- Two of these brace an upright bracket that carries an electric motor and pump. With 40 machines a year, 80 are needed.
- Datum: the corner between the deck's top and the bracket's pump-side face.
- The bracket is a plate 284 mm wide, 15 mm thick and 347 mm high, with a weld seam along its foot.
- The deck runs on for 121 mm in front of the bracket and ends there.
- Each brace stands 128 mm to one side of the motor's axis. Between them lie a bell housing of 107.5 mm radius and M12 bolt heads that reach 104 mm from the axis. The upper bolts are 299 mm above the deck.
- The motor, 39 kg, overhangs on the far side with its centre 220 mm from the datum face. It turns at 24 Hz, and the first natural frequency should be above 48 Hz.

The weight is small: 39 x 9.81 x 0.22 = 84 N m for the pair. What matters is that the bracket must not rock in time with the motor. At the deck, two gussets 12 mm thick with a 95 mm seam have 2 x 12 x 95³ / 12 = 1.7 million mm⁴, against 0.08 million for the 15 mm bracket plate. I estimate a first frequency of about 60 Hz, still to be tested.

Each is a triangle with blunt ends, cut by laser from S235 and welded along both edges. It is 335 mm high, so it reaches past the upper bolts, where the motor's tilt pulls hardest. It runs 113 mm forward, which leaves 8 mm of deck for the end of the seam.

The inner corner is cut back by 18 mm to pass over the bracket's own seam. The two tips are left 18 mm wide, so that no weld ends on a feather edge. At 12 mm thick, the gusset stands 14.5 mm clear of the bell.

The part in CadQuery (millimetres):

```python
"""Pump gusset. y = 0 is the bracket's face toward the pump; the corner is cut back for the bracket's seam."""

import cadquery as cq

GUSSET = (12, 113, 335)
GUSSET_TOE = 18

(t, length, height), toe = GUSSET, GUSSET_TOE

result = (
    cq.Workplane("YZ")
    .workplane(offset=-t / 2)
    .polyline([(-length, 0), (-toe, 0), (0, toe), (0, height), (-toe, height), (-length, toe)])
    .close()
    .extrude(t)
)
```
